The tail of a twin-boom aircraft is bolted on through its booms. Each boom is an aluminium tube, 60 mm outside and 56 mm inside. Tightening the bolt would flatten it, so a core is needed inside.

- An M8 bolt crosses the tube's axis at right angles.
- Clamping force: 5 kN.
- Two 4 mm cables must pass along the tube beside the bolt.
- The core is pushed in from the tube's open end and bonded before the bolt is fitted.
- Weight matters here, since it sits at the tail.
- Each aircraft has four, which makes 80 a year.

A solid plug would hold the tube but block the cables and weigh too much. What the bolt needs is a post across the bore, and what the tube needs is a round seat. I combine them: a ring with one web across it.

Printing in PA12 makes this shape without a tool, and 80 a year is a small batch for the powder bed.

The ring is 55.7 mm outside, which leaves 0.15 mm all round for adhesive, and its wall is 2.5 mm. The web is 18 mm thick and the core 30 mm long. With the 9 mm bolt hole taken out, 476 mm² carry the clamping force, so the stress is 5,000 / 476 = 10.5 MPa. Nylon creeps under steady load, so the bolts need checking after the first flights.

On each side of the web about 16 mm stays open for the cables.

The part in CadQuery (millimetres):

```python
"""Boom core. Along x, with its bolt along z; the tail's leads pass beside the web."""

import cadquery as cq

GLUE = 0.1
CLEAR = {3: 3.4, 4: 4.5, 5: 5.5, 6: 6.6, 8: 9, 12: 13.5}  # clearance holes
BOOM_D = 60
BOOM_WALL = 2
BOOM_CORE = (30, 2.5, 18)  # length, ring, web: it keeps a tailplane's bolt from crushing the boom

length, wall, web = BOOM_CORE
r = BOOM_D / 2 - BOOM_WALL - 1.5 * GLUE

ring = cq.Workplane("YZ").circle(r).circle(r - wall).extrude(length / 2, both=True)
plate = cq.Workplane("XY").box(length, web, 2 * (r - wall))
bolt = cq.Workplane("XY").circle(CLEAR[8] / 2).extrude(BOOM_D / 2, both=True)

result = ring.union(plate).cut(bolt)
```
